A welding robot's upper arm needs a fixed stop for the day its control fails: a lug on the arm, 32 mm wide and 128 to 156 mm from the shoulder axis, must be caught about 147° forward of upright, with 20 kN at motor stall and about 68 kN in a runaway, which may crush its buffer pad. The stop stands on a machined upright, which has two M10 threads 140.6 mm below the shoulder axis, 12 and 41 mm behind it, each with a 16 mm hollow dowel standing 10 mm proud; the lug passes 18 mm off this face, and a reducer ring of 122 mm radius round the axis must stay clear. It carries a buffer pad of 42 x 22 x 14 mm, held by two M5 screws 20 mm apart, and 300 are needed a year.

The lug pushes well ahead of the screws, so the block reaches forward from them as a nose. Its end face is 28.6 mm long and leans 25°, within about 8° of the lug's side as it arrives. The push passes 21 mm from the middle of the dowels, and one dowel takes about 21 kN. Over 16 x 10 mm that is 131 MPa, which mild steel S235 bears without hardening. A runaway puts about 70 kN on that dowel, or 440 MPa, and the bore yields until the screw inside bears too. A dowel bears 53 kN and its screw 42 more, so the stop holds, but block, dowels and screws are then replaced along with the pad.

The block is 40 mm high. The pad starts 1 mm off the seat, so the lug meets 25 mm of its length. The nose's section of about 28 x 40 mm sees 18 MPa of plain compression, and about 60 with the push off its middle. In a runaway that is about 205, still just under the 215 at which S235 yields in stock over 40 mm thick. The edge toward the shoulder stays 123.5 mm from the axis, 1.5 mm outside the reducer ring.

It is milled from a block in one outline. Counterbores 11 mm deep sink the M10 heads, and bores from below take the dowels. The pad's M5 threads are 10 mm deep in the leaning face. The steel is blackened.

CAD program (build123d, mm):

```python
"""Shoulder stop, drawn in the robot's frame: the shoulder axis runs along Y through x = 175, z = 494.6; forward is +X and up is +Z.
The seat lies on y = -48, and the block rises from it toward -Y."""

import functools
import math
from typing import NamedTuple
from build123d import *

X, Y, Z = Vector(1, 0, 0), Vector(0, 1, 0), Vector(0, 0, 1)
FLOOR = Pos(0, 0, 0)
ALONG_Y = Plane((0, 0, 0), X, Y)
LIP = 0.6  # a shaft seal's lip is drawn so far into its shaft
PITCH = {3: 0.5, 4: 0.7, 5: 0.8, 6: 1, 8: 1.25, 10: 1.5, 12: 1.75, 14: 2}
CLEARANCE = {3: 3.4, 4: 4.5, 5: 5.5, 6: 6.6, 8: 9, 10: 11, 12: 13.5, 14: 15.5}
COUNTERBORE = {3: 6.5, 4: 8, 5: 10, 6: 11, 8: 15, 10: 17.5, 12: 20, 14: 24}
HEAD = {3: (5.5, 2.5), 4: (7, 3), 5: (8.5, 4), 6: (10, 5), 8: (13, 6), 10: (16, 8), 12: (18, 10), 14: (21, 12)}  # ISO 4762: head, key
STOP_DOWEL = {8: (8.5, 12, 16), 10: (10.5, 16, 20)}  # by screw: bore, outside and length of the hardened hollow dowel round it, which takes a stop's blow
SLIDING_HOLE = {4: 4.8, 5: 5.8}  # ISO 273 coarse, for plates that are shifted to set them


def polar(radius, angle, centre=(0, 0)):
    return centre[0] + radius * math.cos(math.radians(angle)), centre[1] + radius * math.sin(math.radians(angle))


def ring(count, circle, start=0, centre=(0, 0)):
    return [polar(circle / 2, start + 360 * k / count, centre) for k in range(count)]


def on_y(y, points):
    return [Vector(a, y, b) for a, b in points]


def on_z(z, points):
    return [Vector(a, b, z) for a, b in points]


def at_y(y):
    return Plane.XZ.offset(-y)


def at_z(z):
    return Plane.XY.offset(z)


def band(circles, inset=0):
    """The face inside a band laid anticlockwise round circles (x, y, r); a negative r bends it inward, 0 is a corner."""
    circles = [(Vector(x, y), r - inset) for x, y, r in circles]
    normals = []
    for (a, ra), (b, rb) in zip(circles, circles[1:] + circles[:1]):
        normals.append(math.atan2((b - a).Y, (b - a).X) - math.acos((ra - rb) / (b - a).length))
    edges = []
    for k, (centre, r) in enumerate(circles):
        def spot(angle, centre=centre, r=r):
            return centre + Vector(math.cos(angle), math.sin(angle)) * r
        turn = (normals[k] - normals[k - 1]) % math.tau if r > 0 else -((normals[k - 1] - normals[k]) % math.tau)
        if r:
            edges.append(Edge.make_three_point_arc(spot(normals[k - 1]), spot(normals[k - 1] + turn / 2), spot(normals[k])))
        edges.append(Edge.make_line(spot(normals[k]), spot(normals[k], *circles[(k + 1) % len(circles)])))
    return Face(Wire(edges))


def rounded(corners, inset=0):
    """A polygon of corners (x, y) or (x, y, radius), listed anticlockwise."""
    circles = []
    for before, (x, y, *radius), after in zip(corners[-1:] + corners[:-1], corners, corners[1:] + corners[:1]):
        here, r = Vector(x, y), radius[0] if radius else 0
        a, b = (Vector(*before[:2]) - here).normalized(), (Vector(*after[:2]) - here).normalized()
        centre = here + (a + b).normalized() * (r / math.sin(math.acos(a.dot(b)) / 2)) if r else here
        circles.append((centre.X, centre.Y, r if b.cross(a).Z > 0 else -r))
    return band(circles, inset)


def broken(profile, size=0.5):
    """A turned profile (radius, place along the axis), with a lead-in chamfer on each square outside corner."""
    points, out = [Vector(*p) for p in profile], []
    sense = sum(a.cross(b).Z for a, b in zip(points, points[1:] + points[:1]))
    for before, here, after in zip(points[-1:] + points[:-1], points, points[1:] + points[:1]):
        a, b = before - here, after - here
        square = here.X > 0 and abs(a.dot(b)) < 1e-6 and b.cross(a).Z * sense > 0
        cut = min(size, a.length * 0.3, b.length * 0.3)
        out += [here + a.normalized() * cut, here + b.normalized() * cut] if square else [here]
    return [(round(p.X, 4), round(p.Y, 4)) for p in out]


def turned(profile, plane=Plane.XY):
    """A profile (radius, height[, corner radius]) revolved about the plane's normal."""
    with BuildPart() as part:
        revolve(Plane(plane.origin, plane.x_dir, -plane.y_dir) * rounded(list(profile)), Axis(plane.origin, plane.z_dir))
    return part.part


def tube(inner, outer, start, end, plane=Plane.XY):
    return turned([(inner / 2, start), (outer / 2, start), (outer / 2, end), (inner / 2, end)], plane)


def slab(sketch, plane, height, edge=0, draft=0):
    """A sketch extruded from a plane, narrowing by its draft, with a radius on the far edge."""
    face, way = plane * sketch, plane.z_dir * math.copysign(1, height)
    with BuildPart() as part:
        extrude(face if face.normal_at().dot(way) > 0 else -face, abs(height), taper=draft)
        if edge:
            fillet(part.faces().sort_by(Axis(plane.origin, way))[-1].edges(), edge)
    return part.part


def way_of(spot, way):
    return (spot * Pos(way)).position - spot.position


class Holes(NamedTuple):
    """Like holes. points: their mouths; way: out of the metal; steps: (diameter, depth); over: cleared above the mouth."""
    points: list
    way: Vector
    steps: list
    pitch: float = 0  # the last step but one is tapped
    fit: bool = False  # H7: reamed or bored
    lead: float = 0  # chamfer at the mouth
    over: float = 0
    point: float = 0  # height of the drill's cone, where it is drawn

    def seen_from(self, frame, own):
        """The same holes for a piece that is drawn about another origin."""
        move = frame.inverse() * own
        return self._replace(points=[(move * Pos(p)).position for p in self.points], way=way_of(move, self.way))

    def reversed(self):
        return self._replace(points=[p - self.way * self.steps[-1][1] for p in self.points], way=-self.way)

    def solids(self):
        r, top = self.steps[0][0] / 2, 0
        profile = [(0, self.over), (r + self.lead, self.over)]
        if self.lead:
            profile += [(r + self.lead, 0)] * bool(self.over) + [(r, -self.lead)]
        for k, (d, depth) in enumerate(self.steps):
            if depth > top:
                profile += [(d / 2, -top)] * bool(k) + [(d / 2, -depth)]
                top = depth
        cutter = turned((profile + [(0, -top - self.point)])[::-1])
        return [Plane(p, z_dir=self.way).location * cutter for p in self.points]

    def threads(self):
        d, depth = self.steps[-2]
        return [{"male": False, "d": d, "pitch": self.pitch, "from": list(p), "to": list(p - self.way * depth)} for p in self.points]


def tapped(points, way, size, depth, through=False, pitch=None, spot=None):
    pitch = pitch or PITCH[size]
    steps = [(size, depth), (round(size - pitch + 0.001, 1), depth if through else depth + 2 * pitch)]
    return Holes(points, way, [spot] + steps if spot else steps, pitch, over=4 if spot else 0)


def dowel_holes(points, way, d, depth):
    return Holes(points, way, [(d, depth), (d - (0.2 if d < 13 else 0.5), depth + 1.5)], fit=True, lead=0.3)


class Screws(NamedTuple):
    """Like screws. points: where they enter their threads; way: toward the heads; grip: what lies under a head."""
    frame: Location
    size: int
    length: int
    points: list
    way: Vector
    grip: float
    countersunk: bool = False

    def clear(self, sunk=0, over=0):
        steps = [(COUNTERBORE[self.size], sunk)] * bool(sunk) + [(CLEARANCE[self.size], self.grip + sunk)]
        lead = (2.24 * self.size - CLEARANCE[self.size]) / 2 if self.countersunk else 0
        return Holes([p + self.way * (self.grip + sunk) for p in self.points], self.way, steps, lead=lead, over=over)

    def tap(self, through=0):
        return tapped(self.points, self.way, self.size, through or math.ceil(self.length - self.grip + 1.5 * PITCH[self.size]), bool(through))

    def sliding(self):
        return self.clear()._replace(steps=[(SLIDING_HOLE[self.size], self.grip)])

    def dowel_seats(self, side=1):
        """For a hollow dowel round each screw: in the piece with the threads, or with side -1 in the piece that they hold."""
        _, outside, length = STOP_DOWEL[self.size]
        return dowel_holes(self.points, self.way * side, outside, length / 2 + 0.5)._replace(point=0.18 * outside)

    def hollow_dowels(self):
        bore, outside, length = STOP_DOWEL[self.size]
        dowel = turned(broken([(bore / 2, -length / 2), (outside / 2, -length / 2), (outside / 2, length / 2), (bore / 2, length / 2)]))
        return [self.frame * place(p, self.way) * dowel for p in self.points]

    def moved(self, frame, spot):
        """The screws of a piece that stands at a spot in a frame."""
        return self._replace(frame=frame, points=[(spot * Pos(p)).position for p in self.points], way=way_of(spot, self.way))

    def copies(self):
        screw = make_countersunk_screw(self.size, self.length) if self.countersunk else make_cap_screw(self.size, self.length)
        return [self.frame * Plane(p + self.way * self.grip, z_dir=self.way).location * screw for p in self.points]


def drill(*groups):
    """Takes holes out of the part that is being built."""
    for holes in groups:
        add(holes.solids(), mode=Mode.SUBTRACT)


def place(point, way, x_dir=None):
    return Plane(origin=Vector(point), x_dir=x_dir, z_dir=way).location


def hex_socket(key, top, depth):
    return slab(Face(Wire.make_polygon(ring(6, key / math.cos(math.pi / 6)))), at_z(top), -depth)


@functools.cache
def make_cap_screw(size, length):
    (head, key), tip = HEAD[size], min(0.12 * size, 0.6)
    with BuildPart() as part:
        add(turned([(0, -length), (size / 2 - tip, -length), (size / 2, tip - length), (size / 2, 0), (head / 2, 0), (head / 2, 0.9 * size), (head / 2 - 0.09 * size, size), (0, size)]))
        add(hex_socket(key, size, 0.55 * size), mode=Mode.SUBTRACT)
    return part.part


@functools.cache
def make_countersunk_screw(size, length):
    with BuildPart() as part:
        add(turned([(0, -length), (0.38 * size, -length), (size / 2, 0.12 * size - length), (size / 2, -0.62 * size), (1.12 * size, 0), (0, 0)]))
        add(hex_socket(0.625 * size, 0, 0.45 * size), mode=Mode.SUBTRACT)
    return part.part


def make_ring(bore, outside, width):
    """A washer, shim, spacer or standoff, or a reducer's main bearing."""
    return tube(bore, outside, 0, width)


def make_lip_seal(shaft, outside, width):
    """Its back lies on z = 0; the lip and the open side face the grease."""
    middle = (shaft + outside) / 4
    return turned([(shaft / 2 + 0.4, 0), (outside / 2 - 0.3, 0), (outside / 2, 0.3), (outside / 2, width - 0.3), (outside / 2 - 0.3, width), (middle + 0.6, width), (middle + 0.6, 1.2), (middle - 0.6, 1.2), (middle - 0.6, width - 0.5), (shaft / 2 - LIP, width - 0.5), (shaft / 2 - LIP, width - 1.5)])


def make_o_ring(bore, cord):
    with BuildPart() as part:
        Torus((bore + cord) / 2, cord / 2)
    return part.part


class Cycloid(NamedTuple):
    """Sizes along the axis run from the output's face toward the motor."""
    plane: Plane
    face: float
    output: float  # diameter of the output's pilot
    body: float  # diameter of the case and of its pilot
    start: float
    end: float
    flange: tuple  # diameter, from, to

    def bearing(self):
        return self.output - 16, self.output + 14, 12

    def bearings(self):
        return [self.plane.offset(z).location * make_ring(*self.bearing()) for z in (self.start + 8, self.end - 14)]

    def seal(self):
        return self.plane.offset(self.start).location * make_lip_seal(self.output, self.bearing()[1], 7)

    def o_ring(self):
        return self.plane.offset(self.flange[2] + 3.5).location * make_o_ring(self.body - 3, 2)


PAD, PAD_HOLES = (42, 22, 14), [(-10, 0), (10, 0)]  # one buffer pad serves all; it gives 5 before its screw heads are met
PAD_SCREWS = Screws(FLOOR, 5, 12, on_z(0, PAD_HOLES), Z, 4)
J2_UNIT = Cycloid(ALONG_Y, -110, 175, 204, -104, -30, (244, -60, -48))
UPRIGHT_FACE = J2_UNIT.flange[2]
J2_STOP_THICK = 40
J2_STOP = [(116, 344, 5), (140, 338, 20), (184, 338, 20), (228, 352), (216, 378), (188, 369, 30), (116, 369, 5)]
J2_STOP_SCREWS = Screws(FLOOR, 10, 60, on_y(UPRIGHT_FACE, [(134, 354), (163, 354)]), -Y, 29)
J2_STOP_WAY = Vector(J2_STOP[4][1] - J2_STOP[3][1], 0, J2_STOP[3][0] - J2_STOP[4][0]).normalized()
J2_PAD_PLANE = Plane(((J2_STOP[3][0] + J2_STOP[4][0]) / 2, UPRIGHT_FACE - 1 - PAD[0] / 2, (J2_STOP[3][1] + J2_STOP[4][1]) / 2), Y, J2_STOP_WAY)
J2_PAD_SCREWS = PAD_SCREWS.moved(FLOOR, J2_PAD_PLANE.location)
J2_STOP_HOLES = [J2_STOP_SCREWS.clear(J2_STOP_THICK - J2_STOP_SCREWS.grip), J2_PAD_SCREWS.tap(), J2_STOP_SCREWS.dowel_seats(-1)]

with BuildPart() as part:
    add(slab(rounded(J2_STOP), at_y(UPRIGHT_FACE), J2_STOP_THICK))
    drill(*J2_STOP_HOLES)

result = part.part
```
